- Joins the upper and lower plates of a six-sided drone frame along one flat, and takes the shear of the arm at each end of that flat.
- Datum: the frame's centre. The plates' inner faces are 51.4 mm apart and the lower one's edge is 178 mm out. Each has six 3.3 mm holes, 169.5 mm out, at ±10, ±32 and ±55 mm along the flat.
- The arms leave at 30° to either side of the flat's normal. Each ends in a block 64 mm wide and 51.4 mm high, with 5 mm corners, that begins at radius 228 mm. Its side face is free.
- Keep clear of the battery bay, inboard of 161 mm.
- Two 1.4 mm leads must pass 45 mm to one side of the middle, 6 mm below mid-height.
- Each arm lifts 150 N, shared by two brackets: 75 N at each end.
- 1,800 a year, inside a closed hull.

The piece has to be a shear web between two plates and reach two arm blocks that stand at an angle to it. One folded sheet does all of that. I take 5052-H32, 1 mm thick, which bends over a radius of its own thickness; it is cut flat by laser.

Two 14 mm flanges fold inboard against the plates and carry the six rivet holes each. A wing at each end folds the other way by 60°, which lays it along the block's side. The wing is 65 mm long, so it overlaps the block by about 22 mm. Over its 36 mm height that gives nearly 800 mm² of glue, and 75 N makes only 0.1 MPa. The flanges stop about 2 mm short of the wings' bends, so the folds don't tear each other.

Four windows of 22 × 28 mm lighten the web, and an outer one passes the leads. A 22 mm hole lightens each wing ahead of the glued part.

The model, in CadQuery:

```python
"""Wall bracket. A shear web between the two plates, with a wing folded outward at each end; it lies on its back, along x.
The origin is the middle of its back, 177 mm out from the frame's centre; z points inboard."""

import math
import cadquery as cq

BOND = 0.2
WEB_T = 1
FRAME_Z = 25.7  # the plates' inner faces lie this far above and below mid-height
WEB_AT, WEB_L, WEB_FLANGE, WEB_RIVET_AT, WEB_RIVETS = 177, 122, 14, 169.5, (-55, -32, -10, 10, 32, 55)
WEB_WINDOW, WEB_PITCH, WEB_WINDOWS = (22, 28, 10), 30, 4
WING_L, WING_H, WING_ANGLE, WING_HOLE_AT, WING_HOLE_D = 65, 36, 60, 23, 22  # each end of a wall bracket is bonded along an arm root, and takes its shear
SMALL_RIVET = 3.2
RIVET_PLAY = 0.1
TANG_W = 64


def tan(degrees):
    return math.tan(math.radians(degrees))


def channel(length, width, height):
    """A U bent from sheet, lying along x with its back on the xy plane."""
    inside = (
        cq.Workplane("XY", origin=(0, 0, WEB_T))
        .box(length, width - 2 * WEB_T, height, centered=(True, True, False))
        .edges("|X and <Z")
        .fillet(WEB_T)
    )
    return (
        cq.Workplane("XY")
        .box(length, width, height, centered=(True, True, False))
        .edges("|X and <Z")
        .fillet(2 * WEB_T)
        .cut(inside)
    )


WING_FROM = (WEB_AT - WEB_T) * tan(90 - WING_ANGLE) - (TANG_W + BOND) / 2 / math.sin(math.radians(WING_ANGLE))

cos_wing, sin_wing = math.cos(math.radians(WING_ANGLE)), math.sin(math.radians(WING_ANGLE))
corner, along = cq.Vector(WING_FROM, WEB_T), cq.Vector(cos_wing, -sin_wing)
across = cq.Vector(-sin_wing, -cos_wing) * WEB_T
inner = cq.Vector(WING_FROM - WEB_T * tan(WING_ANGLE / 2), 0)

wing = (
    cq.Workplane("XZ")
    .polyline([(0, 0), inner, corner + along * WING_L + across, corner + along * WING_L, corner, (0, WEB_T)])
    .close()
    .extrude(WING_H / 2, both=True)
)
for at, radius in ((inner, WEB_T), (corner, 2 * WEB_T)):
    wing = wing.edges("|Y").edges(cq.selectors.NearestToPointSelector((at.x, 0, at.y))).fillet(radius)

hole = corner + along * WING_HOLE_AT
wing = wing.cut(
    cq.Workplane(cq.Plane(origin=(hole.x, 0, hole.y), xDir=(0, 1, 0), normal=(sin_wing, 0, cos_wing)))
    .circle(WING_HOLE_D / 2)
    .extrude(2 * WEB_T, both=True)
)

window_l, window_w, window_r = WEB_WINDOW
windows = (
    cq.Workplane("XY")
    .rarray(WEB_PITCH, 1, WEB_WINDOWS, 1)
    .rect(window_l, window_w)
    .extrude(WEB_T)
    .edges("|Z")
    .fillet(window_r)
)
rivets = (
    cq.Workplane("XZ")
    .pushPoints([(t, WEB_AT - WEB_RIVET_AT) for t in WEB_RIVETS])
    .circle((SMALL_RIVET + RIVET_PLAY) / 2)
    .extrude(FRAME_Z, both=True)
)

web = (
    wing.union(wing.mirror("YZ"))
    .union(channel(WEB_L, 2 * FRAME_Z, WEB_FLANGE))
    .cut(windows)
    .cut(rivets)
)

result = web
```
